People have to lift a 60 kg steel deck and a 27 kg hatch cover off this robot with gloves on. We want one grip for both.

On the deck it sits on the side of a 38.1 mm square tube, on the flat between rounded corners, about 24 mm high. On the cover it stands on 2.3 mm sheet, and the deck's plate is 53 mm above that sheet; the grip must fit between with some air. Nothing limits its length.

Count on 300 N on a single grip when the lift is uneven. It stays outdoors in mud and must have no edges that hurt a hand. There are eight on the deck and two on the cover, so we need 300 a year.

Round rod has no edges, and its thin feet suit both the tube's flat and the sheet. The handle is 9.525 mm S235 rod, bent to a U and welded at both ends.

The legs stand 128 mm apart, which leaves 118 mm for a gloved hand. The rod's centre is 34 mm out, so 29 mm is free for the fingers. In all it stands 38.8 mm high and keeps 14 mm from the deck's plate.

Taken as a beam on two supports, 300 N × 128/4 = 9.6 N m, which is 113 MPa in this rod. The bends have a centre radius of 14.5 mm, so their inner radius is about one rod diameter. Both are alike and need one tool.

CAD program (OpenSCAD, mm):

```openscad
// Handle.

$fn = 96;

HANDLE_D = 9.525;
HANDLE_SPAN = 128;
HANDLE_OUT = 34;
HANDLE_R = 14.5;

eps = 0.01;

module leg() {
    translate([HANDLE_SPAN / 2, 0, 0])
        rotate([-90, 0, 0])
            cylinder(d = HANDLE_D, h = HANDLE_OUT - HANDLE_R + eps);
}

module bend() {
    translate([HANDLE_SPAN / 2 - HANDLE_R, HANDLE_OUT - HANDLE_R, 0])
        rotate_extrude(angle = 90)
            translate([HANDLE_R, 0])
                circle(d = HANDLE_D);
}

module grip() {
    translate([0, HANDLE_OUT, 0])
        rotate([0, 90, 0])
            cylinder(d = HANDLE_D, h = HANDLE_SPAN - 2 * HANDLE_R + 2 * eps, center = true);
}

module handle() {
    union() {
        grip();
        for (side = [0, 1])
            mirror([side, 0, 0]) {
                leg();
                bend();
            }
    }
}

handle();
```
